The 4 mm front wall of an oil tank is too thin to hold a drain plug, so 200 threaded seats a year are needed to go on its outside, over a 19.25 mm hole. The hole's centre is 30 mm above the tank's underside, and the wall is flat only from 8 mm above that underside. The plug is a G1/2 with 14 mm of thread and a bonded seal 28.6 mm across and 2.5 mm thick; it holds back oil at up to 60 °C under a head of 0.27 m, and is taken out with a hexagon key at each oil change.

The oil's pressure is only 870 x 9.81 x 0.27 = 2.3 kPa, so the sizes follow from the plug and the weld.

The boss is 40 mm across. Its lower edge is then 10 mm above the tank's underside, 2 mm clear of the curved part of the wall, and it sits flat. Inside the 1.5 mm chamfer the face is 37 mm wide, ample for the 28.6 mm seal.

It is 18 mm long. Less its seal, the plug enters 11.5 mm, so the 6.5 mm of thread next to the wall stays unused. The weld at the rim is also 9.5 mm from the thread. Some distortion from welding therefore doesn't stop the plug.

All of it is round, and a lathe faces, turns, drills, taps and parts it off in one chucking, which keeps the sealing face square to the thread. S235 welds to the tank without preheating.

CAD program (build123d, mm):

```python
"""Drain boss."""

from build123d import *

G12 = (20.96, 1.814)
DRAIN_D = 40
DRAIN_L = 18
DRAIN_CHAMFER = 1.5
LOW = (Align.CENTER, Align.CENTER, Align.MIN)
CUT = Mode.SUBTRACT


def rod(d, start, end, mode=Mode.ADD):
    """A cylinder from one point to another."""
    way = Vector(end) - Vector(start)
    with Locations(Plane(Vector(start), z_dir=way)):
        Cylinder(d / 2, way.length, align=LOW, mode=mode)


def disc(d, z0, z1, mode=Mode.ADD):
    rod(d, (0, 0, z0), (0, 0, z1), mode)


with BuildPart() as boss:
    disc(DRAIN_D, 0, DRAIN_L)
    chamfer(boss.edges().sort_by(Axis.Z)[-1], DRAIN_CHAMFER)
    disc(G12[0], 0, DRAIN_L, CUT)  # G1/2

result = boss.part
```
